In an overload relay, contact 95-96 switches the contactor's coil and must carry 5 A. This part joins the wire clamp of 95 to that contact's fixed silver tip.

Datum: the axis of the M3.5 clamp screw, and the plane that the wire is clamped on. "Front" is toward the mechanism.
- The clamp plate is 6.4 mm wide and 7 mm long.
- The part enters from the front through a 1.2 mm plastic web, whose front face is 5.3 mm from the axis. The slot is 6.92 x 0.76 mm. A window under it is 4.6 mm wide and reaches 2 mm below the plane.
- A rib 5.85 mm to the front stops the push.
- The silver tip is 2.2 mm in diameter and faces down. Its back is 12.8 mm below the plane, 6 mm right and 9.8 mm to the front. The moving contact presses up with 0.2 N.
- The stop button's rod, 2.4 mm wide and 1.6 mm deep, passes that level 0.8 mm right and 10.3 mm to the front.

Volume is 200,000 a year, for cabinets at -20 to 55 °C.

The stop button's rod stands between the clamp and the contact, so the current has to go round it. The leg drops straight down from the clamp plate and bends forward into a foot. The foot runs right, 0.3 mm behind the rod, and only then comes forward to the silver tip.

- **Section:** the sheet is 0.8 mm brass. The foot is narrowest behind the rod, at 1.7 mm: 5 / (1.7 x 0.8) = 3.7 A/mm².
- **Contact pad:** 2.4 mm wide, for the 2.2 mm tip that is welded under it. I leave the brass unplated for that weld.
- **Thread:** a drawn collar adds 1 mm to the sheet, and 1.8 / 0.6 gives three turns. At 4.3 mm across, it passes the 4.6 mm window.
- **Clamp plate:** 6.6 mm wide, and 3.6 mm long behind the screw, to back the whole clamp.
- **Grip:** two saw teeth on each edge span 7 mm. The front pair bites 0.04 mm a side into the slot.

Stamping draws, trims and bends it in one strip.

CAD program (CadQuery, mm):

```python
"""Terminal 95."""

import math
import cadquery as cq
from cadquery.selectors import NearestToPointSelector

TOOTH = 0.2
AUX_X, AUX_Y, AUX_TOP = -5.8, 25.6, 89.5
AUX_T = 0.8
AUX_HALF = 3.3
AUX_LEG_Y = 18.9
CONTACT_Y = 15.8
LEAF_W = 3
LEAF_SLOPE = 3
LEAF_ROOT_X = 18.5
FOOT_W = 2.4
TIP_H = 0.7
NC_X = 0.2
NC_ROOT_Z = 74.4
LEAF_KNEE = 1.8


def teeth(side, edge, start):
    """Two saw teeth on a stamped edge, which keep it in its slot."""
    return [(side * (edge + rise), start + along) for rise, along in ((TOOTH, 0), (0, 1.3), (TOOTH, 1.3), (0, 2.6))]


# Terminal plate, its top at z = 0
front, back = AUX_LEG_Y + 2 * AUX_T - AUX_Y, 3.6
left, right = ([*teeth(s, AUX_HALF, front), (s * AUX_HALF, back)] for s in (-1, 1))
plate = (
    cq.Workplane("XY")
    .polyline(left[::-1] + right)
    .close()
    .extrude(-AUX_T)
    .edges("|Z and >Y")
    .fillet(0.7)
)

# Leg, bent down from the plate and out to the foot
leaf_z = NC_ROOT_Z + (LEAF_ROOT_X - LEAF_KNEE + NC_X) * math.tan(math.radians(LEAF_SLOPE))
foot_z = leaf_z + 2 * TIP_H - AUX_TOP
y = AUX_LEG_Y + AUX_T / 2 - AUX_Y
y_out, y_in = y - AUX_T / 2, y + AUX_T / 2
leg = (
    cq.Workplane("YZ")
    .polyline([
        (y + 2, 0), (y_out, 0), (y_out, foot_z + AUX_T), (y - 2, foot_z + AUX_T),
        (y - 2, foot_z), (y_in, foot_z), (y_in, -AUX_T), (y + 2, -AUX_T),
    ])
    .close()
    .extrude(FOOT_W / 2, both=True)
    .edges(NearestToPointSelector((0, y_in, -AUX_T)) + NearestToPointSelector((0, y_out, foot_z + AUX_T)))
    .fillet(AUX_T)
    .edges(NearestToPointSelector((0, y_out, 0)) + NearestToPointSelector((0, y_in, foot_z)))
    .fillet(2 * AUX_T)
)

# Foot, cranked round the stop button's rod
contact = NC_X - AUX_X
root, tip, w = AUX_LEG_Y - AUX_T - AUX_Y, CONTACT_Y - LEAF_W / 2 - AUX_Y, FOOT_W / 2
foot = (
    cq.Workplane("XY", origin=(0, 0, foot_z))
    .polyline([
        (-w, root), (-w, root - 1.7), (contact - w, root - 1.7),
        (contact - w, tip), (contact + w, tip), (contact + w, root),
    ])
    .close()
    .extrude(AUX_T)
    .edges("|Z exc (<X and >Y)")
    .fillet(0.4)
)

# A drawn and tapped collar under the plate; together they hold three turns
thread, height = 3.5, 1
collar = cq.Workplane("XY", origin=(0, 0, -AUX_T)).circle((thread + AUX_T) / 2).extrude(-height)
bore = cq.Workplane("XY").circle(thread / 2).extrude(-AUX_T - height)

result = plate.union(leg).union(foot).union(collar).cut(bore)
```
